- Six of these hang a camera gimbal under a quadcopter and keep the rotors' shake, about 100 Hz in hover, out of the picture.
- They carry 0.255 kg together, pulled downwards; three times that in a hard landing.
- Wanted: a vertical bounce below 40 Hz, but not under 20 Hz, where the camera would wallow.
- Two plates, each 1.6 mm thick, with 8.6 mm between their facing sides. Each has a round eye of 7 mm for every damper, in line with the other.
- Fitted and replaced by hand, with nothing loose to lose.
- A 2.5 mm cable tie must pass lengthwise through the middle.
- Nuts 6.4 mm across corners stand 11.5 mm from the eye's centre, in the gap.
- Outdoors, dry.
- 9,000 a year.

For 20 to 40 Hz, six dampers together need (2πf)² x 0.255 = 4 to 16 N/mm, so each may have 0.7 to 2.7 N/mm. A solid plug would be far too stiff. This is a hollow bulb of soft natural rubber, 35 Shore A, with a 1.2 mm wall at its belly. I estimate 0.8 to 2.6 N/mm, depending on how the lips grip; a test must confirm it.

The bulb is 12.6 mm across and fills the 8.6 mm gap. It clears the nuts by about 2 mm. At each end a 7 mm neck sits in the eye, and an 11 mm lip buttons through it, overlapping the plate by 2 mm all round. No other fastener is needed.

A 4.8 mm hole through both ends passes the tie. It also lets the moulding core out: the 10.2 mm cavity has to stretch the neck to 2.1 times its size, which natural rubber allows and stiffer elastomers may not.

The model, in build123d:

```python
"""Damper. Its middle lies at the origin."""

from build123d import *

BOARD_T = 1.6
DAMPER_D = 12.6
DAMPER_GAP = 8.6
EYE_D = 7
DAMPER_WALL, DAMPER_BORE = 1.2, 4.8

h, lip, neck = DAMPER_GAP / 2, DAMPER_GAP / 2 + BOARD_T, DAMPER_BORE / 2
shoulder = (3.9, h - 1)
with BuildPart() as damper:
    with BuildSketch(Plane.XZ):
        with BuildLine():
            ThreePointArc((4.6, -h), (DAMPER_D / 2, 0), (4.6, h))
            ThreePointArc((shoulder[0], -shoulder[1]), (DAMPER_D / 2 - DAMPER_WALL, 0), shoulder)
            for s in (1, -1):
                Polyline(*[(r, s * z) for r, z in ((4.6, h), (EYE_D / 2, h), (EYE_D / 2, lip), (5.5, lip), (5.2, lip + 1.2), (neck, lip + 1.2), (neck, h - 0.6), shoulder)])
        make_face()
    revolve(axis=Axis.Z)

result = damper.part
```
